A padded hip belt closes in front with a buckle. On each side, a strap must tie the belt's cloth wing to the adjuster. Datum: the adjuster's bar, in plan.

- Adjuster: a 38 mm ladder lock with a 4 mm bar, 39.5 mm clear between its sides. It lies flat across the wearer's front.
- Wing: 2 mm cloth along the wearer's side, its outer face 56.5 mm outboard of the bar. Its side run is straight from 145 mm behind the bar forward; near its front end the wing turns inward.
- The strap lies level when worn.
- Pull: up to 200 N.
- 80 a year, for both sides.

The pull has to pass from soft cloth into a narrow buckle, so the strap changes width on the way. Along the wing it is 50 mm wide, which gives the stitching a broad hold. It narrows to 38 mm at the front to fit the adjuster. There the stress is 200 / (38 × 2) = 2.6 MPa, which webbing carries easily.

It is 2 mm webbing, cut and sewn. It starts 140 mm behind the bar, lies on the wing's outer face and follows its inward turn. Then it crosses to the adjuster, passes round the bar and returns 17 mm to be sewn down on itself.

Its upper and lower edges are symmetrical about its middle line. Turned over, the same strap fits the other side.

CAD program (FreeCAD, mm):

```python
"""Belt strap, as it lies on the left side. x points backward, y to the wearer's right, z up from the strap's middle line; the adjuster's bar stands at x = -55, y = -132.5."""

import math

import FreeCAD as App
import Part
from FreeCAD import Vector

STRAP_T = 2
RAIL_X = (159, 173)
BACK_T = 1.2
BACK_X = RAIL_X[0] - BACK_T
WING = [(BACK_X - STRAP_T / 2, -1), (BACK_X - STRAP_T / 2, -188, 67), (-10, -188, 60), (-43, -160)]
BEND_R = 3
PLY = 2.2
BAR_PITCH = 9
BELT_X = -52
LADDER_Y = 128
Y = Vector(0, 1, 0)
Z = Vector(0, 0, 1)


def corner(before, point, after):
    """The centre and radius of the circle that rounds a corner; its radius is negative in a right turn."""
    at, r = Vector(*point[:2]), point[2]
    a, b = (Vector(*before[:2]) - at).normalize(), (Vector(*after[:2]) - at).normalize()
    centre = at + (a + b) * (r / a.cross(b).Length)
    return centre, r if b.cross(a).z > 0 else -r


def band(path, thickness, widths):
    """Sheet or webbing bent along a path (x, y, radius of its middle). widths: its width along z at each point of the path."""
    start, parts = Vector(*path[0][:2]), []
    for k in range(1, len(path)):
        end = Vector(*path[k][:2])
        way = (end - start).normalize()
        left = Z.cross(way)
        before, half = widths[k - 1] / 2, widths[k] / 2
        following = end
        if len(path[k]) > 2:
            centre, r = corner(*path[k - 1:k + 2])
            turn = math.degrees(way.getAngle(Vector(*path[k + 1][:2]) - end))
            end = centre - left * r
            hinge = Z if r > 0 else Z * -1
            section = [end + left * (s * thickness / 2) + Z * z
                       for s, z in ((-1, -half), (1, -half), (1, half), (-1, half), (-1, -half))]
            parts.append(Part.Face(Part.makePolygon(section)).revolve(centre, hinge, turn))
            following = centre + App.Rotation(hinge, turn).multVec(end - centre)
        if (end - start).Length > 1e-6:
            flat = [start - Z * before, start + Z * before, end + Z * half, end - Z * half, start - Z * before]
            face = Part.Face(Part.makePolygon([p - left * (thickness / 2) for p in flat]))
            parts.append(face.extrude(left * thickness))
        start = following
    return parts[0].multiFuse(parts[1:]).removeSplitter()


def beside(path, gap):
    """The path that runs gap to the left of this one."""
    points = [Vector(*p[:2]) for p in path]
    lefts = [Z.cross((b - a).normalize()) for a, b in zip(points, points[1:])]
    out = []
    for p, given, a, b in zip(points, path, lefts[:1] + lefts, lefts + lefts[-1:]):
        q = p + (a + b) * (gap / (1 + a.dot(b)))
        out.append((q.x, q.y, given[2] - gap * (1 if a.cross(b).z > 0 else -1)) if len(given) > 2 else (q.x, q.y))
    return out


def doubled(bar, way, tail, side=1):
    """The end of a path that runs along way to a buckle's bar, round it, and back on itself, on its right or (side -1) its left."""
    turn_back = [(BEND_R, 0, BEND_R), (BEND_R, 2 * BEND_R, BEND_R), (-4, 2 * BEND_R, BEND_R), (-9, PLY, BEND_R), (-tail, PLY)]
    out = []
    for u, w, *r in turn_back:
        p = Vector(*bar) + way * u + way.cross(Z) * (side * w)
        out.append((p.x, p.y, *r))
    return out


_, start, bend, end = beside(WING, STRAP_T)
front = bend[1] + (end[1] - bend[1]) * (BELT_X - bend[0]) / (end[0] - bend[0])

path = [(85, start[1]), bend, (BELT_X, front, 6), *doubled((BELT_X, -LADDER_Y - BAR_PITCH / 2), Y, 17, -1)]
result = band(path, STRAP_T, [50] * 2 + [38] * 6)
Part.show(result)
```
